When a robot has lost its position, a fitter lines up each joint by a zero mark. The marks sit on small plates that can be replaced after a knock. Seven go on each robot, so we need 10,500 a year, all alike.

Every place has two M4 threads, 14 mm apart. The narrowest pad is about 20 mm wide, and the shortest place is 40 mm long, measured along the line of the screws. One of the places is the outside of a cylinder 156 mm in diameter, with the screws in line with its axis. The cap screws have 7 mm heads. The mark must stay readable between them, after years of wet floors, cleaning and passing pallets.

At over ten thousand a year and seven places, the plate should be as plain as possible: a flat rectangle of 30 × 14 mm with two holes and an engraved cross.

The 14 mm width suits the narrow pad. It also suits the cylinder, where the plate's long edges stand off by only 0.3 mm, so it needs no curve. The length leaves 8 mm from each hole's centre to the end. Between the screw heads 7 mm stay free for the mark.

Holes of 4.5 mm let the plate shift by a quarter of a millimetre, enough to go on without force.

Mild steel of 3.04 mm won't bend when a pallet brushes it. The plates are cut by laser, many to a sheet, then tumbled, which takes the burr off every edge at once. Zinc plating keeps rust away and leaves a bright ground for the mark.

A blank plate would give the fitter nothing to line up, so it has a cross at its middle, with lines 6 mm long, 0.5 mm wide and 0.3 mm deep, which the laser engraves before tumbling and plating; a cross serves whether the screws lie along the joint's movement or across it. Its lines end 0.5 mm short of the screw heads, and still 0.25 mm short of the nearer one when the plate has shifted as far as its holes allow.

The part in build123d (millimetres):

```python
"""Mark plate."""

import math
from build123d import *

def polar(radius, angle, centre=(0, 0)):
    return centre[0] + radius * math.cos(math.radians(angle)), centre[1] + radius * math.sin(math.radians(angle))


def bolt_circle(d, angles, centre=(0, 0), first=0):
    """Spots on a circle of diameter d: at the angles listed, or so many evenly spaced."""
    angles = [360 * k / angles for k in range(angles)] if isinstance(angles, int) else angles
    return [polar(d / 2, first + angle, centre) for angle in angles]


def oblong(a0, a1, b0, b1, *radius):
    return [(a0, b0, *radius), (a1, b0, *radius), (a1, b1, *radius), (a0, b1, *radius)]


CLEARANCE = {3: 3.4, 4: 4.5, 5: 5.5, 6: 6.6, 8: 9, 10: 11, 12: 13.5, 16: 17.5, 20: 22}
SHEET = 3.04
MARK_PLATE, MARK_PITCH = oblong(-15, 15, -7, 7, 1.5), 14
MARK_LINE = (6, 0.5, 0.3)  # length, width and depth of the cross's lines


def outline(corners, plane=Plane.XY):
    """A face through corners (a, b) or (a, b, radius)."""
    turning = sum(p[0] * q[1] - p[1] * q[0] for p, q in zip(corners, [*corners[1:], corners[0]]))
    with BuildSketch(plane) as sketch:
        Polygon(*[c[:2] for c in (corners if turning > 0 else corners[::-1])], align=None)
        for a, b, radius in (c for c in corners if len(c) == 3):
            fillet(sketch.vertices().sort_by_distance((a, b, 0))[0], radius)
    return sketch.sketch


def pierce(holes, mode=Mode.SUBTRACT):
    """Round holes [(diameter, spots)] in the sketch that is being drawn."""
    for d, spots in holes:
        with Locations(*spots):
            Circle(d / 2, mode=mode)


corners = MARK_PLATE
spots = bolt_circle(MARK_PITCH, 2)
m = 4

with BuildPart() as cover:
    with BuildSketch():
        add(outline(corners))
        pierce([(CLEARANCE[m], spots)])
    extrude(amount=SHEET)
    long, wide, deep = MARK_LINE
    with BuildSketch(Plane.XY.offset(SHEET)):  # the zero mark, engraved by the laser before tumbling and plating
        Rectangle(long, wide)
        Rectangle(wide, long)
    extrude(amount=-deep, mode=Mode.SUBTRACT)

result = cover.part
```
